- Joins a linear axis' body, screw bearing and motor, and carries the belt cover. 300 a year.
- Heights count from the body's underside, sideways from its middle, depth from the plate's belt side.
- Body behind: M4 threads at ±29, 4 high, and ±46.9, 50 high.
- Bearing block behind: spigot 32 x 3 at 32 high; M5 threads at ±26, 17 and 39 high.
- Motor behind, 55.5 below the datum: pilot 50 x 3, four M5 screws on a 70 circle. It shifts 3.5 mm up and down to tension the belt.
- Those screws enter a sliding steel plate, 62 square, 6 thick, corners R6. An M3 screw from below draws it down with 196 N, 98 N for each of the belt's two runs. Peak belt pull: 220 N.
- A 70 wide, 0.15 thick strip passes through at 54.5 high.
- Belt cover: inside width 105, from -99 to 64 high; M3 screws into both sides at 44 and -77 high, 5 deep.

Motor and bearing block seat on the same face of one plate, so the shafts stay parallel while the belt is tensioned. It is milled from 6061-T6 and anodised.

The thickness is a sum. The motor's 3 mm pilot needs a floor, which is 4 mm thick, and the 6 mm sliding plate lies in a pocket 8 mm deep. That makes 12. The pocket is 62.4 wide, so the plate is guided with 0.2 mm each side and can't twist as the M3 screw pulls. It is 69.4 high for the 3.5 mm of travel each way. The pilot's opening and the four screw holes are slots 7 mm longer than they are wide, for the same travel.

A through bore of 32 takes the bearing block's spigot, which lines the plate up with the screw. The strip gets a slot of 74 x 3. The M5 heads are sunk 5.5 mm. The outline is 105 x 163, so the cover's sides lie flat on its edges, which are tapped M3, 8 deep.

CAD program (CadQuery, mm):

```python
"""Motor plate."""

from math import cos, radians, tan
import cadquery as cq

WIDTH = 105
PLATE_X = 29
PLATE_T = 12
SCREW_Z = 32
PULLEY_CENTRES = 87.5
MOTOR_Z = SCREW_Z - PULLEY_CENTRES
SIDE = WIDTH / 2
SIDES = (-1, 1)
PITCH = {3: 0.5, 4: 0.7, 5: 0.8}
CORE = {3: 2.5, 4: 3.3, 5: 4.2}
CLEAR = {3: 3.4, 4: 4.5, 5: 5.5}
COUNTERBORE = {3: 6.5, 4: 8, 5: 9.5}
POINT_ANGLE = 140
LEAD_IN = 0.5
BASE_PORTS = [(s * 29, 4) for s in SIDES]
PORT_Y = 46.9
PORT_Z = 50
STRIP_SLOT_W = 74
STRIP_SLOT_H = 3
STRIP_SLOT_Z = 54
END_PORTS = BASE_PORTS + [(s * PORT_Y, PORT_Z) for s in SIDES]
M3_DEPTH = 8
SPIGOT_D = 32
PLATE_SCREWS = [(s * 26, z) for s in SIDES for z in (17, 39)]
PLATE_SINK = 5.5
PILOT_D = 50
MOTOR_CIRCLE = 70
MOTOR_HOLE = MOTOR_CIRCLE / 2 * cos(radians(45))
MOTOR_HOLES = [(a * MOTOR_HOLE, b * MOTOR_HOLE) for a in SIDES for b in SIDES]
TENSION_TRAVEL = 3.5
PILOT_PLAY = 0.2
NUT_PLATE_W = 62
NUT_PLATE_T = 6
NUT_PLATE_R = 6
SLIDE_DEPTH, SLIDE_GAP, TENSION_SINK = 8, 0.2, 3.5
TENSION_X = SLIDE_DEPTH - NUT_PLATE_T / 2
BOX_TOP, BOX_BOTTOM, PLATE_CHAMFER = 64, -99, 3
BOX_SCREW_X = 34
BOX_SCREW_Z = (44, -77)


def point_length(d):
    return d / 2 / tan(radians(POINT_ANGLE / 2))


def core_depth(m, depth):
    """How deep the tap drill goes for a blind thread."""
    return depth + 3 * PITCH[m]


def tapped(m, depth):
    """A blind thread at its major diameter, with the core hole under it."""
    r, end = CORE[m] / 2, core_depth(m, depth)
    return (
        cq.Workplane("XY")
        .polyline([(0, 0), (0, -end - point_length(CORE[m])), (r, -end), (r, -depth), (m / 2, -depth), (m / 2, 0)])
        .close()
        .revolve(360, (0, 0, 0), (0, 1, 0))
    )


plate = (
    cq.Workplane("XY")
    .box(PLATE_T, WIDTH, BOX_TOP - BOX_BOTTOM, centered=(False, True, False))
    .translate((0, 0, BOX_BOTTOM))
    .edges("|X")
    .chamfer(PLATE_CHAMFER)
)

plate = (
    plate.faces(">X")
    .workplane(origin=(PLATE_T, 0, MOTOR_Z))
    .slot2D(2 * TENSION_TRAVEL + PILOT_D + PILOT_PLAY, PILOT_D + PILOT_PLAY, 90)
    .cutThruAll()
    .pushPoints(MOTOR_HOLES)
    .slot2D(2 * TENSION_TRAVEL + CLEAR[5], CLEAR[5], 90)
    .cutThruAll()
)
plate = (
    plate.faces(">X")
    .workplane(origin=(PLATE_T, 0, STRIP_SLOT_Z))
    .slot2D(STRIP_SLOT_W, STRIP_SLOT_H)
    .cutThruAll()
)

# The pocket that the nut plate slides in
pocket_w = NUT_PLATE_W + 2 * SLIDE_GAP
pocket = (
    cq.Workplane("YZ", origin=(0, 0, MOTOR_Z))
    .rect(pocket_w, pocket_w + 2 * TENSION_TRAVEL)
    .extrude(SLIDE_DEPTH)
    .edges("|X")
    .fillet(NUT_PLATE_R + SLIDE_GAP)
)
plate = plate.cut(pocket)

plate = (
    plate.faces("<Z")
    .workplane(origin=(TENSION_X, 0, BOX_BOTTOM))
    .cboreHole(CLEAR[3], COUNTERBORE[3], TENSION_SINK, MOTOR_Z - BOX_BOTTOM)
)
plate = (
    plate.faces(">X")
    .workplane(origin=(PLATE_T, 0, SCREW_Z))
    .cskHole(SPIGOT_D, SPIGOT_D + 2 * LEAD_IN, 90)
)
plate = (
    plate.faces("<X")
    .workplane(origin=(0, 0, 0))
    .pushPoints(PLATE_SCREWS)
    .cboreHole(CLEAR[5], COUNTERBORE[5], PLATE_SINK)
    .pushPoints(END_PORTS)
    .hole(CLEAR[4])
)

for z in BOX_SCREW_Z:
    thread = tapped(3, M3_DEPTH).translate((BOX_SCREW_X - PLATE_X, SIDE, z))
    plate = plate.cut(thread).cut(thread.mirror("XZ"))

result = plate
```
